People who reach behind a running servo motor should see that its end is hot. The label goes on the flat, painted end of a round aluminium cover, where a circle 64 mm across is free, and has to carry a 14 mm round symbol above a text block of 24 x 6 mm. The surface may reach 95 °C and is hosed down. Machine builders read it from any side, so its outline should be recognisable before the text is. Some 20,000 are stuck on by hand each year.

The outline follows its two contents. A 16.4 mm round head leaves 1.2 mm round the symbol, and below it the sides spread to about 32 mm for the text. The result is 23 mm high and differs at a glance from a rectangular rating plate. It sits well inside the free circle, so a label stuck on a little askew still lies flat.

Self-adhesive polyester film, 0.1 mm thick, stands the heat and the water. Paper would not last. A steel-rule die cuts any outline for the same price per piece, so the shape costs nothing extra.

The two lower corners are rounded to 1.5 mm, because sharp corners are where a label starts to lift under a water jet.

The part in build123d (millimetres):

```python
"""Warning label."""

from build123d import *

LABEL_T = 0.1
WARNING_W, WARNING_BASE, WARNING_EYE_Y, WARNING_EYE_D, WARNING_R = 34.6, -11.4, 3.4, 16.4, 1.5

with BuildPart() as part:
    with BuildSketch() as outline:
        Polygon((-WARNING_W / 2, WARNING_BASE), (WARNING_W / 2, WARNING_BASE), (WARNING_EYE_D / 2 - 1, WARNING_EYE_Y), (1 - WARNING_EYE_D / 2, WARNING_EYE_Y), align=None)
        with Locations((0, WARNING_EYE_Y)):
            Circle(WARNING_EYE_D / 2)
        fillet(outline.vertices().group_by(Axis.Y)[0], WARNING_R)
    extrude(amount=LABEL_T)

result = part.part
```
